A servo motor's main ball bearing has to keep its fit in a cast aluminium end shield that gets hot. This part sits between the two.

- Bearing: 80 mm outside, 18 wide, its outer ring clamped endways. Once everything is in place its seat must be 80 K6.
- Shield: bore 86.00, 25 deep, ending in a shoulder that is open to 72.
- In front of the bearing, a retainer's 79.97 spigot enters the same seat by about 7 mm.
- Load: 2,500 N across the shaft.
- Temperature: 20 to 120 °C, and the part may not come loose or turn.
- Quantity: 1,200 a year.

Steel grows with the bearing, while an aluminium seat would open round it by some 0.08 mm at 120 °C. So this is a plain ring of C45, turned from tube, with bore and outside cut in one chucking to keep them concentric.

The outside is 86.15, an interference of 0.15 mm. Heating by 100 K takes about 86 x 100 x 0.0000097 = 0.083 mm of it. Both diameters need close tolerances, and the hot grip is to be tested. Even grade IT6 lets each of them vary by 0.022 mm: the outside may be 86.128 to 86.15, and the shield's designer is asked for a bore of 86.00 to 86.022. The smallest ring in the largest bore then keeps 0.106 - 0.083 = 0.023 mm at 120 °C; with an interference of 0.09 it would be loose by 0.037 mm. The ring goes into the shield heated to 150 °C, where the bore has opened by about 0.24 mm.

An interference of 0.09 mm would close the bore by an estimated 0.065 mm, so 0.15 closes it by about 0.108. That stresses the ring to some 0.108 / 80 x 210,000 = 284 N/mm², below the 340 or so at which normalised C45 yields. The tolerances outside shift the bore by up to 0.044 x 0.065 / 0.09 = 0.032 mm, and K6 allows only 0.019. I therefore turn the bore to 79.5, and it is finished to 80 K6 once the ring is in the shield; the first ones must be measured. The program draws the finished ring free of the squeeze, with a bore of 80.10. But the bore is closed only by the shield's squeeze, and opens again as that goes: by about 0.065 x 0.083 / 0.09 = 0.06 mm at 120 °C, which leaves the bearing some 0.055 mm of play. So the ring does not keep the fit, and I find no ring for this aluminium shield that does. More interference leaves the 0.06 mm as it is, and a 5 mm wall, about all that the retainer's screws leave room for, would still leave most of it. A ring that is not squeezed keeps its bore but is loose at 120 °C, and the retainer, 0.3 mm off the shield, leaves no room for a flange to screw it down.

The choice is the lead engineer's, and the ring should not be made before it:

- The shield is cast in ductile iron, which grows nearly as the bearing does, and bored straight to 80 K6 without a ring. It then weighs about 2.6 times as much. The hot aluminium housing opens round its spigot by some 0.2 mm, so that only the screws hold it true, and the retainer's aluminium spigot, which grows about 0.09 mm more than an iron seat, has to be turned down to 79.88.
- The shield stays aluminium with this ring, and the need is changed to allow the bearing its play at 120 °C.

I advise the iron shield, as it alone keeps the fit.

The wall is 3 mm. The 25 mm length fills the bore and guides the retainer's spigot as well. All edges have 0.5 mm chamfers.

The part in FreeCAD (millimetres):

```python
"""Front sleeve. The steel seat of the locating bearing."""

import FreeCAD as App
import Part
from FreeCAD import Vector

WARM_SHRINK = 0.15  # interference in the aluminium shield at 20 C; at least 0.023 is left at 120 C, with both diameters to IT6
BREAK = 0.5  # lead-in chamfers
HUB_FACE = -8.5
FRONT_BEARING, FRONT_BEARING_AT = (40, 80, 18), -33.5
FRONT_SLEEVE_D, FRONT_SLEEVE_L = 86, HUB_FACE - FRONT_BEARING_AT


def ring_section(bore, outside, z0, z1, edge):
    """The half section of a plain ring, its four edges chamfered."""
    r0, r1 = bore / 2, outside / 2
    points = [
        Vector(r0 + edge, 0, z0),
        Vector(r1 - edge, 0, z0),
        Vector(r1, 0, z0 + edge),
        Vector(r1, 0, z1 - edge),
        Vector(r1 - edge, 0, z1),
        Vector(r0 + edge, 0, z1),
        Vector(r0, 0, z1 - edge),
        Vector(r0, 0, z0 + edge),
    ]
    return Part.Face(Part.makePolygon(points + points[:1]))


FRONT_SLEEVE = (FRONT_BEARING[1] + 0.1, FRONT_SLEEVE_D + WARM_SHRINK, FRONT_SLEEVE_L, BREAK)  # the finished bore, free of the squeeze that closes it by 0.108; turned to 79.5 first, and finished to K6 in the shield


def make_ring(bore, outside, length, edge):
    section = ring_section(bore, outside, 0, length, edge)
    return section.revolve(Vector(0, 0, 0), Vector(0, 0, 1), 360)


result = make_ring(*FRONT_SLEEVE)
Part.show(result)
```
